Guard for one corner of a 54 g toy quadcopter, 800,000 a year. Take the rotor's axis and the underside of the arm's head as datum. The head has two sockets, 2.46 mm across and 2.4 mm deep, 2.4 mm outboard and 3.3 mm either side. A hole for a 1.4 × 6 mm tapping screw with a 2.7 mm head lies 7.5 mm outboard; above a 1 mm clearance floor its pilot runs to 6 mm. On the axis the turning shaft, with a 3.2 mm clip, stands 1.2 mm out of the head's underside, and the motor's pod begins 1.5 mm inboard. The propeller sweeps a radius of 42.8 mm, its lowest edge about 15 mm up near the hub and 17 mm up at the tip. The guard must meet walls first over the outer quarter turn. A square hit at 1 m/s brings 27 mJ, shared by two guards, and nothing should touch the blades. It must let the downwash through and be replaceable with a screwdriver.

The part must give in a knock without cracking, so it is moulded in PP, with 20% coupled glass fibre for stiffness. A 3.3 mm round rail on a 50.5 mm radius clears the blades by 6 mm. It ends in 4.8 mm balls 46.3° either side, which leave no sharp end. Rail and balls are cored from below for even walls.

Two spokes climb from the head to the rail, passing under the blades. Each is a 1 mm web, slotted for air and weight, with a keel under each edge up to 3.3 mm deep from the top. Ribs tie the keels to the screw boss.

Two 2.4 mm pegs take the twist, so one screw is enough. Its head sinks into the boss, over a 1.7 mm floor.

The 1 m/s hit decides the glass. Each ball must take 13.5 mJ over the 5.3 mm between ball and blade, which needs 5.1 N at the end. In plain PP, of 1.4 GPa, it would take an estimated 2.2 N, and two guards would absorb at most about 12 of the 27 mJ. The filled grade must have at least 3.5 GPa, 2.5 times as much. By the same estimate each ball then takes 5.5 N, and two guards absorb 2 × ½ × 5.5 N × 5.3 mm = 29 mJ. The glass in four guards adds 0.6 g to the toy and 0.3 mJ to the hit, so the target is still met. The stress at a spoke's root and in the rail beside it is some 30 MPa, about half of what this grade bears.

CAD program (build123d, mm):

```python
"""Guard, moulded in PP with 20% glass fibre. The origin lies on the rotor's axis, 23.6 mm below the underside of the arm's head; +X points outboard and +Z up."""

import math
from build123d import *

CLEAR_D = 1.6
COUNTERBORE_D = 3.1
GUARD_R, RAIL_D, BALL_D, BALL_ANGLE, RAIL_Z = 50.5, 3.3, 4.8, 46.3, 37.8
HUMP, HUMP_HALF = 2.3, 23  # the rail rises between the spokes
RAIL_WALL, GROOVE_ANGLE, BALL_CORE = 0.7, 42, (2.8, 1.1)  # rail and balls are cored from below; the core's diameter, and its end over the ball's middle
SPOKE_ANGLE, SPOKE_T, WEB_R = 28.7, 1, 13.5
SPOKE_EDGE = ((0, 2.8), (12, 3.2), (24, 3.4), (37, 2.9), (GUARD_R, 1.5))  # radius, half width
SPOKE_SLOT, SPOKE_HOLE = ((17.2, 2.15), (26, 2.2), (34, 1.2)), (39, 1.3)
GUARD_SEAT = 23.6
SPOKE_RISE = ((10, GUARD_SEAT), (15, 25.1), (25, 29.8), (35, 34.3), (42, 36.7), (48, RAIL_Z + SPOKE_T / 2))  # radius, top
KEEL_DEPTH, KEEL_W = ((7, 3.1), (13, 3.3), (19, 3.3), (27, 3), (35, 2.6), (43, 2.2), (49.4, 1.8)), (0.92, 0.78)  # radius and depth under the top; width at root and edge
ROOT_T, ROOT_SEAT, ROOT_R, BRACE_R, BRACE_DEPTH = 3.2, 1.7, 2.4, 12.2, 2.8  # the boss round the screw, its floor under the sunk head, and the ribs that tie the keels to it
GUARD_SCREW = 7.5
GUARD_PEG = (2.4, 3.3)
PEG_D = 2.4
PEG_L = 2.2


def polar(radius, angle):
    return radius * math.cos(math.radians(angle)), radius * math.sin(math.radians(angle))


def between(rows, x):
    """The value at x on the straight lines through rows of (x, value)."""
    (x0, v0), (x1, v1) = next((a, b) for a, b in zip(rows, rows[1:]) if b[0] >= x or b == rows[-1])
    return v0 + (v1 - v0) * (x - x0) / (x1 - x0)


def turned(profile, x=0, y=0):
    """A round boss or hole about the vertical through x, y, from its (radius, z) corners."""
    with BuildPart() as solid:
        with BuildSketch(Plane.XZ):
            with BuildLine():
                Polyline((0, profile[0][1]), *profile, (0, profile[-1][1]), close=True)
            make_face()
        revolve()
    return solid.part.moved(Location((x, y, 0), 77))


def rail_z(y):
    return RAIL_Z + HUMP * math.cos(math.pi / 2 * min(abs(y) / HUMP_HALF, 1)) ** 2


def dish(top, bottom):
    """The bowl in which the spokes lie, between two depths under their upper face."""
    far = 120
    with BuildPart() as bowl:
        with BuildSketch(Plane.XZ):
            with BuildLine():
                for drop in (top, bottom):
                    points = [(r, z - drop) for r, z in SPOKE_RISE]
                    Line((0, points[0][1]), points[0])
                    Spline(*points, tangents=((1, 0), (1, 0)))
                    Line(points[-1], (far, points[-1][1]))
                for r, z in ((0, SPOKE_RISE[0][1]), (far, SPOKE_RISE[-1][1])):
                    Line((r, z - top), (r, z - bottom))
            make_face()
        revolve()
    return bowl.part.rotate(Axis.Z, 180)


def keel():
    """The rib under one edge of the spoke that points along x."""
    edge = Edge.make_spline([Vector(p) for p in SPOKE_EDGE])
    rise = Edge.make_spline([Vector(p) for p in SPOKE_RISE], [(1, 0, 0), (1, 0, 0)])
    halves, tops = ([tuple(curve @ (k / 40))[:2] for k in range(41)] for curve in (edge, rise))
    first, last, (root, tip) = KEEL_DEPTH[0][0], KEEL_DEPTH[-1][0], KEEL_W
    with BuildPart() as rib:
        for k in range(21):
            x = first + (last - first) * k / 20
            y = between(halves, x) - root / 2 - 0.08
            top = between(tops, max(math.hypot(x, y), SPOKE_RISE[0][0]))
            high, low = top - SPOKE_T / 2 - 0.2, top - between(KEEL_DEPTH, x)
            with BuildSketch(Plane.YZ.offset(x)):
                Polygon((y - tip / 2, low), (y + tip / 2, low), (y + root / 2, high), (y - root / 2, high), align=None)
        loft()
    return rib.part


def braces():
    """Ribs under the web: one from the screw's boss to each outer keel, and one across all four keels."""
    root, reach = KEEL_W[0], SPOKE_ANGLE + 12
    x, y = polar(BRACE_R, reach)
    with BuildPart() as ribs:
        with BuildSketch(Plane.XY.offset(GUARD_SEAT - ROOT_T - 1)):
            SlotArc(Edge.make_three_point_arc((x, -y), (BRACE_R, 0), (x, y)), root)
            for s in (1, -1):
                SlotCenterPoint(((GUARD_SCREW + x) / 2, s * y / 2), (x, s * y), root - 0.05)
        extrude(amount=6)
        add(dish(SPOKE_T / 2 + 0.1, BRACE_DEPTH), mode=Mode.INTERSECT)
    return ribs.part


def guard_cores():
    """The groove under the rail, and the pocket under each ball."""
    r, (d, end) = RAIL_D / 2 - RAIL_WALL, BALL_CORE
    with BuildPart() as groove:
        for k in range(-9, 10):
            angle = GROOVE_ANGLE * k / 9
            x, y = polar(GUARD_R, angle)
            with BuildSketch(Plane((x, y, rail_z(y)), x_dir=(*polar(1, angle), 0), z_dir=(*polar(1, angle - 90), 0))):
                with BuildLine():
                    Polyline((-r, 0), (-r - 0.1, -RAIL_D), (r + 0.1, -RAIL_D), (r, 0))
                    ThreePointArc((r, 0), (0, r - 0.03), (-r, 0))
                make_face()
        loft()
    pocket = [(d / 2 + 0.05, RAIL_Z - BALL_D), (d / 2 - 0.02, RAIL_Z + end - 0.5), (d / 2 - 0.5, RAIL_Z + end)]
    return [groove.part, *(turned(pocket, *polar(GUARD_R, s * BALL_ANGLE)) for s in (1, -1))]


with BuildSketch() as spoke:
    with BuildLine():
        edge = Spline(*SPOKE_EDGE)
        mirror(edge, Plane.XZ)
        for r, half in (SPOKE_EDGE[0], SPOKE_EDGE[-1]):
            Line((r, half), (r, -half))
    make_face()
    with BuildLine():
        side = ThreePointArc(*SPOKE_SLOT)
        mirror(side, Plane.XZ)
        for (r, half), way in ((SPOKE_SLOT[0], -1), (SPOKE_SLOT[-1], 1)):
            ThreePointArc((r, half), (r + way * half * 0.95, 0), (r, -half))
    make_face(mode=Mode.SUBTRACT)
    with Locations((SPOKE_HOLE[0], 0)):
        Circle(SPOKE_HOLE[1] / 2, mode=Mode.SUBTRACT)
pegs = [(GUARD_PEG[0], s * GUARD_PEG[1]) for s in (1, -1)]
rib, underside = keel(), GUARD_SEAT - SPOKE_T
with BuildPart() as guard:
    with BuildSketch(Plane.XY.offset(GUARD_SEAT - 5)) as plan:
        Circle(WEB_R)
        Polygon((0, 0), polar(2 * WEB_R, -SPOKE_ANGLE), polar(2 * WEB_R, SPOKE_ANGLE), align=None, mode=Mode.INTERSECT)
        with PolarLocations(0, 2, -SPOKE_ANGLE, 4 * SPOKE_ANGLE):
            add(spoke.sketch)
        with PolarLocations(GUARD_R - 0.6, 2, -SPOKE_ANGLE, 4 * SPOKE_ANGLE):  # flare into the rail
            Rectangle(1.4, 6.6)
        corners = lambda v: abs(math.hypot(v.X, v.Y) - WEB_R) < 0.01 or abs(math.hypot(v.X, v.Y) - GUARD_R + 1.3) < 0.06
        fillet(plan.vertices().filter_by(corners), 1.2)
        with Locations((GUARD_PEG[0], 0)):
            Rectangle(10, 20, align=(Align.MAX, Align.CENTER), mode=Mode.SUBTRACT)
        with Locations(*pegs):
            Circle(PEG_D / 2 + 0.4)
    extrude(amount=25)
    add(dish(0, SPOKE_T), mode=Mode.INTERSECT)
    add([side.rotate(Axis.Z, s * SPOKE_ANGLE) for side in (rib, rib.mirror(Plane.XZ)) for s in (1, -1)])
    add([turned([(PEG_D / 2, underside + 0.2), (PEG_D / 2 - 0.02, GUARD_SEAT + PEG_L - 0.3), (PEG_D / 2 - 0.3, GUARD_SEAT + PEG_L)], *peg) for peg in pegs])
    add(turned([(ROOT_R - 0.1, GUARD_SEAT - ROOT_T), (ROOT_R, underside + 0.3)], GUARD_SCREW))
    add(braces())
    with BuildLine():
        spots = [polar(GUARD_R, BALL_ANGLE * k / 10) for k in range(-10, 11)]
        rail = Spline(*[(x, y, rail_z(y)) for x, y in spots])
    with BuildSketch(Plane(rail @ 0, x_dir=(0, 0, 1), z_dir=rail % 0)):
        Circle(RAIL_D / 2)
    sweep(path=rail)
    with Locations(rail @ 0, rail @ 1):
        Sphere(BALL_D / 2)
    add(guard_cores(), mode=Mode.SUBTRACT)
    with Locations((GUARD_SCREW, 0, GUARD_SEAT)):
        Hole(CLEAR_D / 2, 2 * ROOT_T)
    add(turned([(COUNTERBORE_D / 2, GUARD_SEAT - ROOT_T - 0.5), (COUNTERBORE_D / 2 - 0.05, GUARD_SEAT - ROOT_SEAT)], GUARD_SCREW), mode=Mode.SUBTRACT)

result = guard.part
```
